The camera head of a toy drone is a drum that tilts from level to 90° down. Its front half carries the camera and two full-round stub axles, 2.0 mm thick; this part closes the drum from behind. Measured from the middle of the tilt axis, the joint is the upright plane through that axis, and the front half there has a radius of 6.3 mm and ends 8.5 mm to either side. A fixed wall stands 8.0 mm behind the axis. The camera's flat ribbon, up to 4 mm wide, enters that wall 1.4 mm above the axis and must not be pinched at any tilt. Once closed, the head isn't opened again. 200,000 a year are needed.

The ribbon decides this shape. It always leaves toward the fixed wall, so as the head tilts down its exit wanders from the back of the drum to the bottom. I cut a slot about 4.5 mm wide that starts 2.1 mm above the axis and runs round to the joint at the bottom. It is open there, so the ribbon is laid in and not threaded.

The rest is a half drum of 6.3 mm radius and 17 mm length, flush with the front half and 1.7 mm clear of the wall. Walls and ends are 1.0 mm thick. Half-round notches of 1.03 mm radius close over the axles.

It is moulded in ABS and drawn straight back; the core forms the inside, the notches and the slot together. ABS also bonds well to an ABS front half, which suits a head that is glued for good.

The part in CadQuery (millimetres):

```python
"""Camera back."""

import cadquery as cq

CAMERA_WALL = 1.0
DRAFT = 0.6
DRUM_R, DRUM_HALF = 6.3, 8.5
AXLE_D = 2
AXLE_END = 11.5
RIBBON_W = 4.6
RIBBON_SLOT = (-DRUM_R - 1, 2.2)  # it runs from over the axis round to the bottom of the drum


def drum_half(inset=0.0):
    """The rear half of the drum, with ends that draw in toward the rear."""
    radius = DRUM_R - inset
    ends = cq.Workplane("ZX").rect(20, 2 * (DRUM_HALF - inset)).extrude(8, taper=DRAFT)
    return (
        cq.Workplane("YZ", origin=(-DRUM_HALF - 1, 0, 0))
        .moveTo(0, -radius)
        .threePointArc((radius, 0), (0, radius))
        .close()
        .extrude(2 * DRUM_HALF + 2)
        .intersect(ends)
    )


axle = cq.Workplane("ZY").circle(AXLE_D / 2 + 0.03).extrude(AXLE_END, both=True)

ribbon_slot = (
    cq.Workplane("ZX")
    .center(sum(RIBBON_SLOT) / 2, 0)
    .rect(RIBBON_SLOT[1] - RIBBON_SLOT[0], RIBBON_W)
    .extrude(DRUM_R + 1, taper=DRAFT)
)

back = (
    drum_half()
    .edges("not %LINE")
    .fillet(0.4)
    .cut(drum_half(CAMERA_WALL))
    .cut(axle)
    .cut(ribbon_slot)
)

result = back
```
